Each wheel unit of a small mobile robot hangs below a mounting plate on four M5 × 35 cap screws. This part keeps the two apart at each screw.

- Gap from the gear case's top to the plate's underside: 20.65 mm. The plate is 6.35 mm thick, and the case is tapped M5.
- Screws, from the steering axis: x = ±32, y = −27 and +62 mm.
- The case's edge is 8 mm from the screw's axis. A screw head nearby leaves a radius of 10 mm free.
- Worst compression at one screw: 1.6 kN, from a knock on the wheel, on top of the screw's own clamping.
- All four in a unit must be equally long, or the steering axis leans.
- Dusty, dry sites.
- 48 a year.

What matters here is length and square ends, so the part is a plain sleeve turned from 6061-T6 bar: 10 mm outside, 5.5 mm bore, 20.65 mm long.

The bore is the normal clearance for M5. A 10 mm outside stays 3 mm inside the edge of the case. The outer edges have 0.4 mm chamfers, so each end bears on a ring of 9.2 by 5.5 mm, or 43 mm². The knock's 1.6 kN adds 1,600 / 43 = 37 MPa there, small beside the alloy's yield of 240 and leaving room for the screw's preload.

The screw passes 6.35 + 20.65 = 27 mm and has 8 mm left for the case's thread.

Turning faces and parts the sleeves in one run from one setting, which keeps a set of four alike.

CAD program (FreeCAD, mm):

```python
"""Module spacer."""

import FreeCAD as App
import Part
from FreeCAD import Vector

PLATE = 6.35
EDGE = 0.4  # chamfer on the sleeve's outer edges; the bore has none
CLEAR = {3: 3.4, 4: 4.5, 5: 5.5, 6: 6.6, 8: 9}
FRAME_Z = 160
CASE_TOP = 133
PLATE_Z = FRAME_Z - PLATE
SPACER_D, SPACER_HEIGHT = 10, PLATE_Z - CASE_TOP


def sleeve(outside, bore, length):
    body = Part.makeCylinder(outside / 2, length)
    rims = [e for e in body.Edges if isinstance(e.Curve, Part.Circle)]
    body = body.makeChamfer(EDGE, rims)
    return body.cut(Part.makeCylinder(bore / 2, length + 2, Vector(0, 0, -1)))


result = sleeve(SPACER_D, CLEAR[5], SPACER_HEIGHT)
Part.show(result)
```
